A worker's snap hook clips into this part, which passes a fall to the swivelling bracket of a beam anchor. Datum: the centre of the bar by which it hangs in that bracket.

- Bracket: two 3 mm ears with 9 mm wide slots. At the datum's height they lie between 10 and 13 mm from the middle, on both sides. They reach 15 mm above the datum and 16 mm fore and aft.
- 4.3 mm below the datum is a steel collar, which the part must not rub under load.
- It tips 80° fore and aft, past the ears' edges.
- The snap hook needs a round eye at least 50 mm across, and must not slip down onto the ears.
- Every piece is proof-loaded to 16 kN. It must not break at 22.2 kN.
- Rain, knocks and grit.
- 10,000 a year.

A fall hangs on this one piece, so it is drop forged from 23MnB4, a boron steel that hardens through in oil, then tempered and zinc plated. A bent and welded rod would put a weld in the load path. The dies part in the ring's plane, and the rounded sections give their own draft.

The lower bar is 8 mm round: it turns in the 9 mm slots and clears the collar by 0.3 mm. The legs stand 18.5 mm from the middle, which leaves 29 mm between them for the ears. At 22.2 kN they carry 22,200/(2 × 50.3) = 221 MPa in tension.

The eye is 55 mm across. Its rim grows to an 11 × 9 mm oval, deeper in the ring's plane because the crown bends there. Bending at the crown and in the lower bar exceeds the legs' tension, so a break test has to prove the ring. A 5 mm web closes the eye above the ears and keeps the snap hook off them. It starts 17 mm above the datum, so it passes the ears' 16 mm with 1 mm to spare.

CAD program (CadQuery, mm):

```python
"""D-ring."""

import math
import cadquery as cq

RING_D, RING_EYE = 8, 55
RING_RIM, RING_T = 11, 9
RING_EYE_Z, RING_LEG_X = 50.5, 18.5
RING_NECK_R, RING_CORNER_R = 14, 6
RING_WEB, RING_WINDOW = 5, 17

mean = (RING_EYE + RING_RIM) / 2
neck_x = RING_LEG_X + RING_NECK_R
neck_z = RING_EYE_Z - math.sqrt((mean + RING_NECK_R) ** 2 - neck_x**2)
angle = math.atan2(RING_EYE_Z - neck_z, neck_x)
meet = (mean * math.cos(angle), RING_EYE_Z - mean * math.sin(angle))
lower = (
    cq.Workplane("XZ")
    .moveTo(0, 0)
    .lineTo(RING_LEG_X - RING_CORNER_R, 0)
    .tangentArcPoint((RING_CORNER_R, RING_CORNER_R))
    .lineTo(RING_LEG_X, neck_z)
)
neck = (
    cq.Workplane("XZ")
    .moveTo(RING_LEG_X, neck_z)
    .threePointArc(
        (neck_x - RING_NECK_R * math.cos(angle / 2), neck_z + RING_NECK_R * math.sin(angle / 2)),
        meet,
    )
)
bow_mid = math.pi / 4 - angle / 2
bow = (
    cq.Workplane("XZ")
    .moveTo(*meet)
    .threePointArc(
        (mean * math.cos(bow_mid), RING_EYE_Z + mean * math.sin(bow_mid)),
        (0, RING_EYE_Z + mean),
    )
)
start = cq.Plane(origin=(RING_LEG_X, 0, neck_z), xDir=(0, 1, 0), normal=(0, 0, 1))
end = cq.Plane(
    origin=(meet[0], 0, meet[1]),
    xDir=(0, 1, 0),
    normal=(math.sin(angle), 0, math.cos(angle)),
)

# round lower bar and leg
bar = cq.Workplane("YZ").circle(RING_D / 2).sweep(lower)
# the neck widens to the oval rim
widening = (
    cq.Workplane(start)
    .circle(RING_D / 2)
    .copyWorkplane(cq.Workplane(end))
    .ellipse(RING_T / 2, RING_RIM / 2)
    .sweep(neck, multisection=True)
)
rim = cq.Workplane(end).ellipse(RING_T / 2, RING_RIM / 2).sweep(bow)
ring = bar.union(widening).union(rim).mirror("YZ", union=True)

# closes the eye over the bracket's ears
web = (
    cq.Workplane("XY", origin=(0, 0, RING_WINDOW))
    .box(
        2 * RING_LEG_X + RING_WEB,
        RING_WEB,
        RING_EYE_Z - RING_WINDOW,
        centered=(True, True, False),
    )
    .cut(
        cq.Workplane("XZ", origin=(0, 0, RING_EYE_Z)).cylinder(2 * RING_WEB, RING_EYE / 2 + 0.5)
    )
    .edges()
    .filter(lambda e: e.Length() > RING_LEG_X)
    .fillet(RING_WEB / 2 - 0.3)
)

result = ring.union(web)
```
